Design the push button that switches a small flying toy on and off. It works in a round hole in the top panel, 9.6 mm across at the outer face and 9.75 mm at the collar's end, 4 mm further down, where a 0.2 mm chamfer widens its mouth. All depths are from that outer face, where the button should lie flush.

The switch's plunger is on the hole's axis, 10.6 mm down, needs 3.5 N and closes after 0.7 mm. It is of rubber, which gives a further 0.2 mm, and it stands 0.9 mm above the switch's case. Two fixed pins, about 1 mm across at their tips, end 5.9 mm down at 4.4 and 4.8 mm from the axis, nearly opposite each other; they are there to stop the button after 0.9 mm. Below the collar there is room for 12 mm across. A child may push with 30 N, and the button must not fall out upward. It is used dry, and we need 100,000 a year.

Two jobs are kept apart: a thin stem works the switch, and a rim takes the abuse. The rim is 11.2 mm across and 1 mm thick. At rest it lies under the collar, so the button can't leave the hole. After 0.9 mm it lands on the pins, which are to take the rest of a 30 N push. The switch closes at 0.7 mm, and its rubber plunger can give another 0.2 mm. A stem that reached down the full 10.6 mm would then just touch the switch's case, and the smallest error in height would send the push into the switch. The stem therefore ends 10.5 mm down, and at rest the button may lie 0.1 mm below the panel. The plunger moves 0.8 mm, which still closes the switch, and 0.1 mm stays free above the case. That holds only while the button stays level. The line between the two pins passes 0.7 mm beside the axis, so even a push in the middle tips the button about that line. A tilt of about 3° brings the stem's edge down by 0.1 mm, and the play in the hole allows 6° or more. A third pin is therefore asked of the designer of the piece that carries the other two: of the same height and also about 1 mm across at its tip, 4.4 mm from the axis and across it from that line, so that the three surround the axis. It needs a 2 mm hole in the switch's circuit board. The rim is wide enough to land on it. Until that pin is there, a hard push can still reach the switch's case.

The part is an ABS injection moulding. The cap is about 9.2 mm across, with some 0.2 mm of play all round, enough to slide, though it also lets the cap tip, which is why the third pin is needed. It is hollow, with walls of about 1 mm, so that the top doesn't sink round the stem. Over the stem itself, which is solid and 2.4 mm thick, a slight sink will show; it falls in the middle of the dish and does no harm there. The stem starts at 2.4 mm and tapers to 2.1 mm where it meets the plunger. A shallow dish, 5.6 mm wide and 0.3 mm deep, lets a finger find the flush top.

CAD program (CadQuery, mm):

```python
"""Power button. A hollow cap, flush with the panel, whose stem stands on the switch. Its rim moves between the panel's collar and the fixed pins.
z runs up along the hole's axis, and the panel's outer face is at z = 36.4."""

import math
import cadquery as cq

WALL = 1
DRAFT = 1
ROOT_R = 0.3
ARM_TOP = 22.5
BOARD_T = 0.8
BOARD_Z = ARM_TOP
BOARD_TOP = BOARD_Z + BOARD_T
SWITCH_H = 2.5
PANEL_TOP = 36.4
BUTTON_D, BUTTON_TOP, DISH_D = 9.2, PANEL_TOP, 5.6
COLLAR_Z, STEM_D = 32.4, 2.4
STEM_GAP = 0.1  # the stem ends this far above the plunger, so that it stays clear of the switch's case


def slope(angle):
    return math.tan(math.radians(angle))


def peg(x, y, d, z0, z1, draft=DRAFT):
    """A round of diameter d at z0 that narrows toward z1."""
    high = abs(z1 - z0)
    cone = cq.Solid.makeCone(d / 2, d / 2 - high * slope(draft), high, cq.Vector(x, y, z0), cq.Vector(0, 0, z1 - z0))
    return cq.Workplane(obj=cone)


def roots(part, z):
    """The inside corners at height z, where walls and posts meet a floor."""
    reach = BUTTON_D / 2 + 0.4  # past the cap's wall, but short of the rim's outer edge
    return part.edges(cq.selectors.BoxSelector((-reach, -reach, z - 0.1), (reach, reach, z + 0.1), boundingbox=True))


foot, rim = BOARD_TOP + SWITCH_H + STEM_GAP, COLLAR_Z
part = (
    peg(0, 0, BUTTON_D + 0.1, rim, BUTTON_TOP)
    .faces(">Z").edges().fillet(0.4)
    .union(peg(0, 0, BUTTON_D + 2, rim - WALL, rim))
    .cut(peg(0, 0, BUTTON_D - 2 * WALL, rim - WALL, BUTTON_TOP - 1.3))
    .union(peg(0, 0, STEM_D, BUTTON_TOP - 1.3, foot))
    .cut(peg(0, 0, DISH_D, BUTTON_TOP, BUTTON_TOP - 0.3, 45))
)
for z in (rim, BUTTON_TOP - 1.3):
    part = roots(part, z).fillet(ROOT_R)

result = part
```
